A technician hooks two fingers behind this bar to draw a power supply from its rack. It carries 150 N forward, 60 N backward and 50 N downward, anywhere along its length.

It stands on a flat steel shelf, its ends shut in by two plastic posts. Taking the bar's centre on the shelf as origin, each post's pocket runs from 17.8 to 23.7 mm out to the side and is open toward the middle and to the shelf. Its roof is at 9.5 mm. At the roof, the pocket's front wall is 4.9 mm ahead of the centreline and its rear wall 5.4 mm behind.

A moulded clip will later snap round the middle and hook under the bar, so leave at least 4 mm open beneath it between the posts.

The bar is handled often and in plain view, and must not rust. Make 100,000 a year.

Strength is easy here; the bar mainly has to be cheap, smooth and held without fasteners. I stamp it from 1 mm DC01 steel in a progressive die and chrome it. An open channel lets the plating baths drain, which a closed tube wouldn't.

The channel is 47 mm long and 9.6 mm wide, with its back at 9.5 mm under the pocket roofs. Its sides reach the shelf only at the ends, as four feet 4.7 mm long. So the posts trap it from above and the shelf carries it from below. Between the feet the sides are 5 mm deep, leaving 4.5 mm open for the clip.

Taking 40 mm between supports, 150 N at the centre gives 1,500 Nmm. Across its width the section has about 41 mm³, so the stress is 37 MPa. Downward, 50 N gives 500 Nmm on about 11.1 mm³, or 45 MPa. Both are far below the yield of mild steel.

CAD program (OpenSCAD, mm):

```openscad
// Handle bar. A channel whose four feet stand on the shelf inside the handle's posts.

$fn = 96;

T = 1;
CORNER = 0.5;  // corners of stamped outlines
HANDLE_W = 50.6;
HANDLE_H = 11;
POST_W = 7.5;
WALL = 1.5;
BAR_L = 47;
BAR_W = 9.6;
BAR_H = 5;
BAR_TOP = HANDLE_H - WALL;

span = HANDLE_W / 2 - POST_W + 1;
notch_h = BAR_TOP - BAR_H;
eps = 0.01;

// Rectangle standing on the x axis, with its two top corners rounded
module arch(w, h, r) {
    hull() {
        translate([-w / 2, 0]) square([w, h - r]);
        for (s = [-1, 1])
            translate([s * (w / 2 - r), h - r]) circle(r);
    }
}

// Bent channel, open at the bottom and at both ends
module channel() {
    rotate([90, 0, 90])
        linear_extrude(BAR_L + 2 * eps, center = true)
            difference() {
                arch(BAR_W, BAR_TOP, 2 * T);
                translate([0, -eps])
                    arch(BAR_W - 2 * T, BAR_TOP - T + eps, T);
            }
}

// Side view of the bar; it runs past the top, so that only the feet
// and the notch get rounded corners
module outline() {
    offset(r = CORNER) offset(r = -2 * CORNER) offset(delta = CORNER)
        difference() {
            translate([-BAR_L / 2, 0])
                square([BAR_L, BAR_TOP + 2 * CORNER]);
            // Clear the side walls between the feet
            translate([-span, -eps])
                square([2 * span, notch_h + eps]);
        }
}

intersection() {
    channel();
    rotate([90, 0, 0])
        linear_extrude(2 * BAR_W, center = true)
            outline();
}
```
